We need 40 covers a year for the hip gear cases of a walking exoskeleton, half of them for mirrored cases; each closes the side next to the wearer, who may lean on it with 50 N, while a belt wheel turns 0.3 mm inside the rim. From the hip axis, rearward and up, the case is the outline round circles of radius 55 mm at (-5, 1), 46 mm at (96.6, 72.8) and 36 mm at (-24, 87), with a 0.5 mm gasket on its rim and M3 threads at (-54, -13.1), (-12.1, -49.5), (46.6, -22.7), (37.6, 116.9), (-46.6, 109.6) and (-56, 39.7). A bracket closes the case from 80 mm rearward, and its lip reaches forward to 77 mm, 2.6 mm above the rim; the cover must come off while the bracket stays.

Stiffness sets the thickness, since gasket and rim leave only 0.8 mm to the belt wheel. Over a span of about 140 × 177 mm, even if held all round, a 1 mm aluminium sheet would bow more than 1 mm under 50 N and touch the wheel. At 2 mm it would so bow about 0.3 mm. But the rear edge has no screws, and for some 115 mm no rim under it. That lets the sheet bow about 0.5 mm over the wheel, which leaves 0.3 mm. Pressed in its middle, the edge itself gives about 0.06 × 50 N × (120 mm)² / 52 000 N mm = 0.8 mm; only the belt runs below it, 1.9 mm away. Both places are to be tried by hand.

With the gasket the stack is 2.5 mm high and slips under the bracket's lip with 0.1 mm to spare. The cover ends at 79.7 mm, so the lip overlaps it by 2.7 mm and keeps that edge from lifting. Six screws out, and it slides forward and off.

It is laser-cut from 5052-H32 with plain 3.4 mm holes and no bends or countersinks. Turned over, the same piece fits the mirrored case.

The model, in CadQuery:

```python
"""Gear cover."""

import math
import cadquery as cq

CLEAR = {2: 2.2, 3: 3.4, 4: 4.5, 5: 5.5, 6: 6.6}
COVER = 2
COVER_END = 80
MOTOR_DISTANCE = 121
MOTOR_ANGLE = 37


def polar(r, angle, about=(0, 0)):
    a = math.radians(angle)
    return about[0] + r * math.cos(a), about[1] + r * math.sin(a)


def tangent_angle(a, b):
    """Direction of the outward normal on the line that runs anticlockwise from circle a to circle b."""
    dx, dy = b[0] - a[0], b[1] - a[1]
    return math.degrees(math.atan2(dy, dx) - math.acos((a[2] - b[2]) / math.hypot(dx, dy)))


def hull(circles):
    """The outline round circles (x, y, radius), listed anticlockwise."""
    first = circles[0]
    outline = cq.Workplane("XY").moveTo(*polar(first[2], tangent_angle(circles[-1], first), first))
    for before, here, after in zip(circles[-1:] + circles[:-1], circles, circles[1:] + circles[:1]):
        start, end = tangent_angle(before, here), tangent_angle(here, after)
        middle = start + (end - start) % 360 / 2
        outline = outline.threePointArc(polar(here[2], middle, here), polar(here[2], end, here))
        outline = outline.lineTo(*polar(after[2], end, after))
    return outline.close()


def on_wall(a, b, along, inset):
    normal = tangent_angle(a, b)
    start, end = polar(a[2] - inset, normal, a), polar(b[2] - inset, normal, b)
    return tuple(u + (v - u) * along for u, v in zip(start, end))


MOTOR_AT = polar(MOTOR_DISTANCE, MOTOR_ANGLE)
CASE = HIP_END, MOTOR_END, FRONT_END = (-5, 1, 55), (*MOTOR_AT, 46), (-24, 87, 36)      # the three corners of a gear case
COVER_INSET = 4
COVER_SCREWS = [polar(HIP_END[2] - COVER_INSET, a, HIP_END) for a in (196, 262)] + [
    on_wall(HIP_END, MOTOR_END, 0.2, COVER_INSET), on_wall(MOTOR_END, FRONT_END, 0.5, COVER_INSET),
    polar(FRONT_END[2] - COVER_INSET, 135, FRONT_END), on_wall(FRONT_END, HIP_END, 0.55, COVER_INSET)]


def behind(x):
    return cq.Workplane("XY", origin=(x + 100, 50, 0)).box(200, 300, 2 * COVER)


cover = (
    hull(CASE)
    .extrude(COVER / 2, both=True)
    .cut(behind(COVER_END - 0.3))
    .faces(">Z")
    .workplane(origin=(0, 0, 0))
    .pushPoints(COVER_SCREWS)
    .hole(CLEAR[3])
)

result = cover
```
